Design the hold-down for a vehicle's battery, 200 a year. The battery is 108 mm from front to rear, 270 mm wide and 143 mm high. Its foot stands in a tray with walls in front and behind, 3 mm away, so it cannot tip far once its front top edge is held.

Two M6 threaded rods stand 14 mm ahead of its front face, 155 mm either side of the centreline. They rise past the battery's top and take a nut above and below your part. Allow 3 mm over the battery and in front of it; foam strips centred 100 mm either side of the centreline fill the gap on top. A hard jolt can lift the battery with 290 N. The part is taken off by hand tools whenever the battery comes out. It sees rain.

Holding the front edge is enough: to rise at the rear, the battery would have to swing its foot into the tray's rear wall. A narrow folded angle does this and leaves most of the lid free.

The bar is 330 mm long, in 2 mm sheet. It reaches 16 mm over the battery, and a lip hangs 12 mm below it in front, 3 mm clear of the face. At each end an ear runs forward to a rod, with a 6.6 mm hole.

The lip stiffens the long middle. It has to stop 16 mm before each rod, and there only a flat strip 17 mm wide remains. Half the jolt, 145 N, gives 2.3 N m on 11.3 mm³, or about 205 MPa in bending. The load also acts 22 mm behind the rods. It stands over the strip's middle and hardly twists it, but it bends the ears: 3.2 N m at the rod, on the 10.3 mm³ left beside the hole, is about 310 MPa if the nuts lend no help. Mild steel could yield there, so I use S355. Each rod takes the same 3.2 N m through its nuts, about 300 MPa at the root of an M6 thread. A plain class 4.6 rod yields at 240 MPa, so the rods must be at least class 8.8. Laser cutting and one fold make it. The flat's outer corners are rounded because hands meet them, and it is powder-coated. Hands meet the lip's two lower corners too, and a plain fold would leave them square, so they have a 5 mm radius.

CAD program (CadQuery, mm):

```python
"""Battery bar. A narrow angle over the battery's front edge.

x points to the vehicle's rear, with the battery's front face at x = 287; y = 0 is the centreline, and the flat's underside lies on z = 0, 3 mm over the battery.
"""

import cadquery as cq

LEFT, RIGHT = -1, 1
SIDES = (LEFT, RIGHT)
ROD_X = (148, 273)
ROD_Y = 155
BATTERY_X = 341
BATTERY = (108, 270, 143)
BATTERY_PLAY, BATTERY_FOAM = 3, (60, 16, 4)  # foam strips take up the play all round and under the bar
BAR_L = 330
BAR_T = 2
BAR_LIP = 14
BAR_FRONT = BATTERY_X - BATTERY[0] / 2 - BATTERY_PLAY + BAR_T  # where its lip's bend begins
BAR_REAR = BATTERY_X - BATTERY[0] / 2 + BATTERY_FOAM[1]
BAR_EAR = (9, 22)

t, end, (beyond, ear_w) = BAR_T, BAR_L / 2, BAR_EAR
half = [(BAR_REAR, end), (ROD_X[1] - beyond, end), (ROD_X[1] - beyond, end - ear_w), (BAR_FRONT, end - ear_w)]
lip_end = end - ear_w - 2 * t

plate = (
    cq.Workplane("XY")
    .polyline(half + [(x, -y) for x, y in reversed(half)])
    .close()
    .extrude(t)
    .edges("|Z")
    .filter(lambda e: abs(e.Center().x - BAR_FRONT) > 0.1)
    .fillet(5)
)

lip = (
    cq.Workplane("XZ")
    .moveTo(BAR_FRONT + t, t)
    .lineTo(BAR_FRONT, t)
    .tangentArcPoint((-2 * t, -2 * t))
    .lineTo(BAR_FRONT - 2 * t, t - BAR_LIP)
    .lineTo(BAR_FRONT - t, t - BAR_LIP)
    .lineTo(BAR_FRONT - t, -t)
    .tangentArcPoint((t, t))
    .lineTo(BAR_FRONT + t, 0)
    .close()
    .extrude(lip_end, both=True)
    .edges("|X")
    .edges("<Z")
    .fillet(5)  # the lip's lower corners, which hands meet
)

rod_holes = (
    cq.Workplane("XY")
    .pushPoints([(ROD_X[1], side * ROD_Y) for side in SIDES])
    .circle(3.3)
    .extrude(2 * t)
)

result = plate.union(lip).cut(rod_holes)
```
